Design the cover over the top of a jib crane's elbow pivot. It keeps workshop dust off the bearing nut and seal, and lets a 30 mm hose or cable pass down through the hollow spindle.

It sits on the rim of the bearing housing, which is fixed in the boom. Heights are from that rim.

- Rim: 132 mm bore, straight for 8 mm down; 151.8 outside; three M5 holes, tapped 12 deep, on a 142 mm circle.
- Boom's top face: 7.4 below the rim.
- Turning inside the cover: a nut 120 across, up to 15 high, and the spindle's end, 75 across, up to 24 high. The spindle's bore is 50.

Cranes sold without a hose get a bought rubber plug made for a 40 mm hole. The cover comes off at each inspection, because the nut beneath carries the arm. It bears no load beyond a light hose bracket on its screws. We make 150 cranes a year, for use indoors.

With almost no load to carry, the cover can be plastic. I turn it from acetal bar, which needs no paint and can't rust; 150 a year wouldn't pay for a mould.

The inside follows the turning parts. A 126 mm bore clears the nut by 3 all round, and a ceiling at 26 clears the spindle by 2. The top is 4 thick, so the cover stands 30 high.

Outside it is 164 mm. That makes the wall 19 thick, enough for the countersunk M5 heads on the 142 circle to sit wholly over solid material. M5 × 40 screws then reach 10 mm into the housing. The rim is overhung by 6.

A spigot, 131.6 across and 4 deep, centres the cover in the housing's bore and so puts the port over the spindle's. The port is 40 mm, to suit the plug, and leaves a 30 mm hose 5 all round. Its upper edge is broken by 0.5 where the hose bends over it.

CAD program (CadQuery, mm):

```python
"""Elbow cover."""

import cadquery as cq

LEAD_IN, EDGE_BREAK = 1, 0.5
PORT_D = 40
ELBOW_CUP = 130  # ISO 355 bearing 32017 X
CAP_WALL = 4
COVER_D, COVER_H = 164, 30
COVER_BORE, COVER_CIRCLE = 126, 142
COVER_SPIGOT, CAP_PLAY = 4, 0.4  # the spigot centres the cover in the housing's bore, with this play on the diameter
CAP_SCREWS = 3
CAP_HOLE = 5.5
CAP_SCREW_HEAD_D = 11.2
ELBOW_ENTRY = ELBOW_CUP + 2 * LEAD_IN

cover = (
    cq.Workplane("XY")
    .circle(COVER_D / 2)
    .extrude(COVER_H)
    .faces(">Z")
    .edges()
    .chamfer(LEAD_IN)
)
cover = (
    cover.faces("<Z")
    .workplane(origin=(0, 0, 0))
    .circle((ELBOW_ENTRY - CAP_PLAY) / 2)
    .extrude(COVER_SPIGOT)
    .faces("<Z")
    .edges()
    .chamfer(EDGE_BREAK)
)
cover = (
    cover.faces("<Z")
    .workplane(origin=(0, 0, 0))
    .circle(COVER_BORE / 2)
    .cutBlind(-(COVER_SPIGOT + COVER_H - CAP_WALL))
)
cover = (
    cover.faces(">Z")
    .workplane(origin=(0, 0, 0))
    .cskHole(PORT_D, PORT_D + 2 * EDGE_BREAK, 90)
)
cover = (
    cover.faces(">Z")
    .workplane(origin=(0, 0, 0))
    .polarArray(COVER_CIRCLE / 2, 0, 360, CAP_SCREWS)
    .cskHole(CAP_HOLE, CAP_SCREW_HEAD_D, 90)
)

result = cover
```
